Job: hold the outer ring of a motor's front bearing in its housing against 392 N of rearward thrust. Distances are rearward from the ring's rear face.

- Bearing: outer ring 62 mm outside, its flat face reaching in to about 53.5 mm. Seal and inner ring must stay free.
- Housing hub: 70 mm across, ending 0.25 mm in front of the datum.
- Four M3 screws come from the front through the housing, on a 72 mm circle at 45 degrees. Their tips reach 3 mm. There is no room for nuts.
- A shaft collar 37 mm across turns inside.
- Coil heads surround the place from radius 41.3 mm outward.
- A rotor ring 78 mm across spins 5.3 mm behind the datum.
- Quantity: 20,000 a year.

A flat ring does the job, so it is blanked from 3 mm S355 strip and zinc plated. Its thickness matches the screws' reach and leaves 2.3 mm to the spinning rotor ring.

The screws arrive from the front and nuts have no room, so the plate itself is tapped M3. Three millimetres give six turns of thread, and each screw carries only 392/4 = 98 N of thrust. Steel holds such short threads better than aluminium.

The bore is 54 mm: it bears on the outer ring's flat face only and clears the seal and the 37 mm collar. The outside is 81 mm, which leaves 3 mm of metal beyond the threads and 0.8 mm to the coil heads. Since the hub ends 0.25 mm short, the plate meets the bearing first and always clamps it.

CAD program (build123d, mm):

```python
"""Bearing retainer."""

import math
from build123d import *

RETAINER_D, RETAINER_BORE, RETAINER_T, RETAINER_PCD = 81, 54, 3, 72


def polar(r, degrees):
    return r * math.cos(math.radians(degrees)), r * math.sin(math.radians(degrees))


def circle_of(pcd, count, start):
    return [polar(pcd / 2, start + 360 * k / count) for k in range(count)]


RETAINER_SCREWS = circle_of(RETAINER_PCD, 4, 45)

with BuildPart() as retainer:
    with BuildSketch():
        Circle(RETAINER_D / 2)
        Circle(RETAINER_BORE / 2, mode=Mode.SUBTRACT)
        with Locations(*RETAINER_SCREWS):
            Circle(1.5, mode=Mode.SUBTRACT)
    extrude(amount=RETAINER_T)

result = retainer.part
```
